Two small belt drives in a robot's wrist each join a motor to a shaft 170 mm away, at equal speed, with a 9 mm wide toothed belt of 5 mm HTD pitch and 480 mm length. All four pulleys should be alike, which makes 400 a year. Both shafts are 14 mm thick with a 5 mm key. They end 12 mm beyond a spacer sleeve, and an end washer with an M5 screw clamps the pulley against that sleeve. Peak torque is 3.8 N m, and speed reaches 5,000 rpm. The belt must not walk off, and the drive runs dry under a closed cover.

Belt length fixes the tooth count: 480 - 2 x 170 leaves 140 mm round the two halves, which is 28 teeth of 5 mm. The pitch diameter is 44.6 mm, so the belt pulls with 3.8 / 0.0223 = 170 N at peak. That is little for aluminium, and a light pulley adds less inertia at 5,000 rpm.

The blank is turned from 6061-T6 bar to 43.4 mm over the tips. The 28 round-bottomed grooves, 2.1 mm deep, are milled from the open end, and the keyway is broached. Sharp edges between grooves and tips would cut into the roots of the belt's teeth, so both edges of every groove are rounded to 0.4 mm. The end mill that cuts the grooves follows that curve, and 0.8 mm of each 1.7 mm tip stays.

There is a flange on one side only, 48 mm across and 1.5 mm thick. The two pulleys of a drive are mounted opposite ways round, so the belt runs between one flange on each. This leaves an open end for milling the grooves.

The length is 12.5 mm, 0.5 more than the shaft's end, so the washer clamps the pulley and not the shaft. It leaves 11 mm of face for the 9 mm belt.

The model, in FreeCAD:

```python
"""Pulley."""

import math
import FreeCAD as App
import Part
from FreeCAD import Vector

LEAD = 0.5  # chamfer at the mouth of each seat

KEYS = {10: (3, 1.4), 14: (5, 2.3), 19: (6, 2.8), 22: (6, 2.8), 32: (10, 3.3), 35: (10, 3.3)}  # DIN 6885: width, depth in the hub
WRIST_MOTOR_SHAFT = 14
PULLEY_TEETH = 28
PULLEY_R, GROOVE_WIDTH, GROOVE_DEPTH = 21.7, 3.2, 2.1
TIP_ROUND = 0.4  # on both edges of each groove, which would cut the belt's teeth if they were sharp
PULLEY_LENGTH = 12.5
FLANGE_R, FLANGE_THICKNESS = 24, 1.5


def keyway(shaft, z0, z1):
    width, depth = KEYS[shaft]
    return Part.makeBox(shaft / 2 + depth, width, z1 - z0, Vector(0, -width / 2, z0))


GROOVE_CENTRE = PULLEY_R - GROOVE_DEPTH + GROOVE_WIDTH / 2


def toothed_outline(z):
    """The closed outline of the teeth, with their tips rounded."""
    half = GROOVE_WIDTH / 2
    step = 360 / PULLEY_TEETH

    # One side of a groove that lies along +x
    round_y = half + TIP_ROUND
    round_x = math.sqrt((PULLEY_R - TIP_ROUND) ** 2 - round_y ** 2)
    centre = Vector(round_x, round_y, 0)
    wall_end = Vector(round_x, half, 0)
    tip_start = centre * (PULLEY_R / (PULLEY_R - TIP_ROUND))
    way = (wall_end - centre) + (tip_start - centre)
    way.normalize()
    round_middle = centre + way * TIP_ROUND

    edges = []
    for k in range(PULLEY_TEETH):
        def place(x, y, angle=0):
            turn = App.Rotation(Vector(0, 0, 1), k * step + angle)
            return turn.multVec(Vector(x, y, z))

        low_tip = place(tip_start.x, -tip_start.y)
        low_round = place(round_middle.x, -round_middle.y)
        low_wall = place(wall_end.x, -wall_end.y)
        low_root = place(GROOVE_CENTRE, -half)
        root = place(GROOVE_CENTRE - half, 0)
        high_root = place(GROOVE_CENTRE, half)
        high_wall = place(wall_end.x, wall_end.y)
        high_round = place(round_middle.x, round_middle.y)
        high_tip = place(tip_start.x, tip_start.y)
        tip_middle = place(PULLEY_R, 0, step / 2)
        next_tip = place(tip_start.x, -tip_start.y, step)

        edges += [
            Part.Arc(low_tip, low_round, low_wall).toShape(),
            Part.LineSegment(low_wall, low_root).toShape(),
            Part.Arc(low_root, root, high_root).toShape(),
            Part.LineSegment(high_root, high_wall).toShape(),
            Part.Arc(high_wall, high_round, high_tip).toShape(),
            Part.Arc(high_tip, tip_middle, next_tip).toShape(),
        ]
    return Part.Wire(edges)


def bore(radius):
    """The seat of the shaft, chamfered at both mouths."""
    profile = Part.makePolygon([
        Vector(0, 0, 0),
        Vector(radius + LEAD, 0, 0),
        Vector(radius, 0, LEAD),
        Vector(radius, 0, PULLEY_LENGTH - LEAD),
        Vector(radius + LEAD, 0, PULLEY_LENGTH),
        Vector(0, 0, PULLEY_LENGTH),
        Vector(0, 0, 0),
    ])
    return Part.Face(profile).revolve(Vector(0, 0, 0), Vector(0, 0, 1), 360)


def make_pulley():
    flange = Part.makeCylinder(FLANGE_R, FLANGE_THICKNESS)
    teeth = Part.Face(toothed_outline(FLANGE_THICKNESS)).extrude(Vector(0, 0, PULLEY_LENGTH - FLANGE_THICKNESS))
    part = flange.fuse(teeth)
    part = part.cut(bore(WRIST_MOTOR_SHAFT / 2))
    part = part.cut(keyway(WRIST_MOTOR_SHAFT, 0, PULLEY_LENGTH))
    return part.removeSplitter()


result = make_pulley()
Part.show(result)
```
